Please design the front plate of a five-way air plug. It keeps five barbed inserts and their O-rings in the plug's body, and guides the desk unit's nozzles into them.

Origin 3.8 mm behind the middle of the body's front face, x back into the body, z up, y sideways. The body is 33 x 22 mm at that face with 5 mm corners, and the socket it enters is 23 mm high. The inserts stand at (y, z) = (±4.5, 4.5), (0, -4) and (±9, -4). Their heads are 7.6 mm across and stand 1.1 mm out of the body. An O-ring lies open in each head, in a bore of 5.9 mm. The nozzles are 4.3 mm thick and 5 mm long, and must reach at least 1.5 mm into the heads.

The body has 1.6 mm pilot holes at (±11.4, 4.5), about 7 mm deep. Pushing a tube on an insert presses its head forward; allow 30 N, one at a time. 20,000 a year.

One plate closes all five seals. It is 3 mm thick, so a 5 mm nozzle still reaches 3.1 mm into the heads. Its outline matches the body's 33 x 22 mm and narrows toward the front by 1 degree, with a 0.6 mm chamfer that helps it into the socket.

Five pockets, 7.8 mm wide and 1.1 mm deep, take the heads. In front of each stays 1.9 mm of material with a 4.6 mm hole, smaller than the 5.9 mm bore that holds the O-ring, so the ring cannot leave. The 30 N shears 1.9 mm x π x 7.8 mm = 47 mm², which is under 1 MPa. Each hole opens to 5.9 mm in front and leads the nozzle in.

Two 2 mm tapping screws hold the plate. Their heads sink into 4.2 mm counterbores, 1.75 mm deep, so the front stays flat. It is injection moulded in POM.

The model, in FreeCAD:

```python
"""Plug face. It shuts the barbs and their O-rings in, and leads the nozzles into them.
x points back into the body. The origin lies 3.8 mm behind the middle of the body's front face, which is at x = -3.8."""

import math
import FreeCAD as App
import Part
from FreeCAD import Vector

DRAFT = 1
TAPER = math.tan(math.radians(DRAFT))
MANIFOLD_R = 5
PORTS = {"thumb": (4.5, 4.5), "index": (9, -4), "middle": (0, -4), "ring": (-9, -4), "little": (-4.5, 4.5)}
PLUG_W = 33
PLUG_H = 22
PLUG_FRONT = -3.8
FACE_T = 3
PLUG_SEAT = PLUG_FRONT - 1.25
HEAD_D = 7.6
HEAD_L = 2.2
PORT_FRONT = PLUG_FRONT - HEAD_L / 2
NOZZLE_D = 4.3
PLUG_SCREWS = [(11.4, 4.5), (-11.4, 4.5)]
SMALL_CLEAR = 2.3
SMALL_HEAD = 4.2


def turned(points, y=0, z=0):
    """A solid of revolution along x through (x, radius)."""
    outline = [(points[0][0], 0), *points, (points[-1][0], 0), (points[0][0], 0)]
    face = Part.Face(Part.makePolygon([Vector(x, r, 0) for x, r in outline]))
    return face.revolve(Vector(0, 0, 0), Vector(1, 0, 0), 360).translated(Vector(0, y, z))


def rounded_rectangle(x, width, height, radius):
    """A wire across x, centred on the x axis."""
    y, z = width / 2, height / 2
    a, b = y - radius, z - radius  # the corners' centres
    m = radius * math.sqrt(0.5)
    return Part.Wire([
        Part.LineSegment(Vector(x, -a, -z), Vector(x, a, -z)).toShape(),
        Part.Arc(Vector(x, a, -z), Vector(x, a + m, -b - m), Vector(x, y, -b)).toShape(),
        Part.LineSegment(Vector(x, y, -b), Vector(x, y, b)).toShape(),
        Part.Arc(Vector(x, y, b), Vector(x, a + m, b + m), Vector(x, a, z)).toShape(),
        Part.LineSegment(Vector(x, a, z), Vector(x, -a, z)).toShape(),
        Part.Arc(Vector(x, -a, z), Vector(x, -a - m, b + m), Vector(x, -y, b)).toShape(),
        Part.LineSegment(Vector(x, -y, b), Vector(x, -y, -b)).toShape(),
        Part.Arc(Vector(x, -y, -b), Vector(x, -a - m, -b - m), Vector(x, -a, -z)).toShape(),
    ])


def drafted_block(x0, x1, width, height, radius):
    """A rounded block that has these sizes at x0 and narrows toward x1."""
    less = abs(x1 - x0) * TAPER
    return Part.makeLoft([
        rounded_rectangle(x0, width, height, radius),
        rounded_rectangle(x1, width - 2 * less, height - 2 * less, radius - less),
    ], True, True)


front = PLUG_FRONT - FACE_T
outside = drafted_block(PLUG_FRONT, front, PLUG_W, PLUG_H, MANIFOLD_R)
way_in = [(front, NOZZLE_D + 1.6), (front + 0.6, NOZZLE_D + 0.4), (PORT_FRONT, NOZZLE_D + 0.3), (PORT_FRONT, HEAD_D + 0.2), (PLUG_FRONT, HEAD_D + 0.2)]
face = outside.makeChamfer(0.6, [e for e in outside.Edges if abs(e.CenterOfMass.x - front) < 1e-3])
for y, z in PORTS.values():
    face = face.cut(turned([(x, d / 2) for x, d in way_in], y, z))
for y, z in PLUG_SCREWS:
    face = face.cut(turned([(front, SMALL_HEAD / 2), (PLUG_SEAT, SMALL_HEAD / 2), (PLUG_SEAT, SMALL_CLEAR / 2), (PLUG_FRONT, SMALL_CLEAR / 2)], y, z))

result = face
Part.show(result)
```
